- Sprung front leg of a toy quadcopter that stands on three wheels.
- Datum: the wheel's centre. The wheel is 24.6 mm across and 7 mm wide. Its hub is 7.2 mm wide with a 1.4 mm bore, and a push-on cap, 2.6 mm long with a 1.15 mm bore, keeps it on.
- The frame takes the leg in a vertical hole of 1.3 mm, 6 mm deep, whose mouth is 46.9 mm above the datum and 7 mm behind it, in the wheel's middle plane. Under the mouth a slot 1.45 mm wide and 3.6 mm deep runs forward.
- The foam belly is open for 25 mm across round the mouth.
- The leg carries 0.36 N at rest. After a drop of 80 mm it must take 0.36 x 80 = 29 mJ without a set.
- Damp grass, no upkeep.
- 100,000 a year.

Wheel, cap and hole all suit a 1.2 mm wire, so axle, spring and leg can be one bent piece. Stainless spring steel 301 stands damp grass unplated.

The wire starts as the axle, 10.1 mm straight, and turns up beside the tyre with 2 mm to spare. Level with the tyre's top it cranks back by 55 degrees toward the wheel's middle plane.

Higher up it makes two turns of 3.2 mm radius, which add 2 x 2π x 3.2 = 40 mm of wire that can bend. Their pitch brings the wire the last 2.8 mm to the middle.

At the top it jogs 7 mm aft inside the slot, which keeps the leg from twisting, and is glued 6 mm up the hole. With the wheel 7 mm ahead of the hole, each newton bends the wire there with 7 N mm, or 7 / 0.17 = 41 MPa.

All plain bends share a 2.4 mm radius, so one tool makes them. The drop itself needs a test.

The part in build123d (millimetres):

```python
"""Nose strut."""

import math
from build123d import *

WING_Z = 61
DECK_BOTTOM = 61.5
POD_H = 5.4
KEEL_Z = WING_Z - POD_H
WHEEL_D = 24.6
KEEPER_L = 2.6
WIRE_D, WIRE_R, COIL_R, COIL_PITCH, JOG, WIRE_SEAT = 1.2, 2.4, 2.6, 1.4, 7, 6
AXLE_Z, AXLE_OUT, AXLE_IN = WHEEL_D / 2, KEEPER_L + 3.8, 3.7  # the axle's straight length each way from the wheel's middle
NOSE_LEG, NOSE_CRANK, MAIN_LEG, MAIN_RAKE, MAIN_REACH, MAIN_TURNS = 9.5, 55, 15, 35, 6, 3
NOSE_RISE, NOSE_COIL_R, NOSE_TURNS = 15, 3.2, 2  # the nose leg's coil, under the belly
SOCKET_FLANGE_T = 0.8
SLOT_DEPTH = 3.6


def wire_path(start, heading, toward, steps):
    """The centre line of a bent wire, from steps of ("FEED", length), ("TURN", angle) and ("BEND", angle, radius, pitch)."""
    at, heading, toward, edges = Vector(start), Vector(heading), Vector(toward), []
    for word, size, *bend in steps:
        if word == "FEED":
            edges.append(Edge.make_line(at, at + heading * size))
        elif word == "TURN":
            toward = toward.rotate(Axis((0, 0, 0), heading), size)
            continue
        else:
            radius, pitch = bend
            normal = heading.cross(toward)
            spin = Axis((0, 0, 0), normal)
            count = round(size / 30) if pitch else 2
            spots = [at + toward * radius - (toward * radius).rotate(spin, size * k / count) + normal * (pitch * size / 360 * k / count) for k in range(count + 1)]
            leaving = heading.rotate(spin, size)
            edges.append(Edge.make_spline(spots, [heading, leaving], parameters=[radius * math.radians(size) * k / count for k in range(count + 1)], scale=False)
                         if pitch else Edge.make_three_point_arc(*spots))
            heading, toward = leaving, toward.rotate(spin, size)
        at = edges[-1] @ 1
    return edges


def strut_steps(kind):
    """The bends of a strut, from the free end of its axle to the end that sits in the socket. kind: 0 nose, -1 left, 1 right."""
    axle = [("FEED", AXLE_OUT + AXLE_IN), ("BEND", 90, WIRE_R, 0)]
    if kind == 0:
        crank = math.radians(NOSE_CRANK)
        slant = (AXLE_IN + WIRE_R - NOSE_TURNS * COIL_PITCH - 2 * WIRE_R * (1 - math.cos(crank))) / math.sin(crank)
        leg = [("FEED", NOSE_LEG), ("BEND", NOSE_CRANK, WIRE_R, 0), ("FEED", slant), ("TURN", 180), ("BEND", NOSE_CRANK, WIRE_R, 0),
               ("FEED", NOSE_RISE), ("TURN", 90), ("BEND", 360 * NOSE_TURNS, NOSE_COIL_R, COIL_PITCH)]
        mouth, turn = KEEL_Z + SLOT_DEPTH, 0
    else:
        leg = [("FEED", MAIN_LEG), ("TURN", -90 * kind), ("BEND", MAIN_RAKE, WIRE_R, 0), ("FEED", MAIN_REACH), ("TURN", 180), ("BEND", 360 * MAIN_TURNS + MAIN_RAKE, COIL_R, COIL_PITCH * kind)]
        mouth, turn = DECK_BOTTOM - SOCKET_FLANGE_T, 180
    height = (wire_path(*strut_start(kind), axle + leg)[-1] @ 1).Z + AXLE_Z
    return axle + leg + [("FEED", mouth - 2 * WIRE_R - height), *[("TURN", turn)] * bool(turn), ("BEND", 90, WIRE_R, 0), ("FEED", JOG - 2 * WIRE_R),
                         ("TURN", 180), ("BEND", 90, WIRE_R, 0), ("FEED", WIRE_SEAT)]


def strut_start(kind):
    """Start, heading and first bend's side, from the middle of the wheel."""
    side = kind or 1
    return (0, side * AXLE_OUT, 0), (0, -side, 0), (0, 0, 1)


kind = 0

with BuildPart() as wire:
    for edge in wire_path(*strut_start(kind), strut_steps(kind)):
        with BuildSketch(Plane(edge @ 0, z_dir=edge % 0)):
            Circle(WIRE_D / 2)
        sweep(path=edge, is_frenet=True)

result = wire.part
```
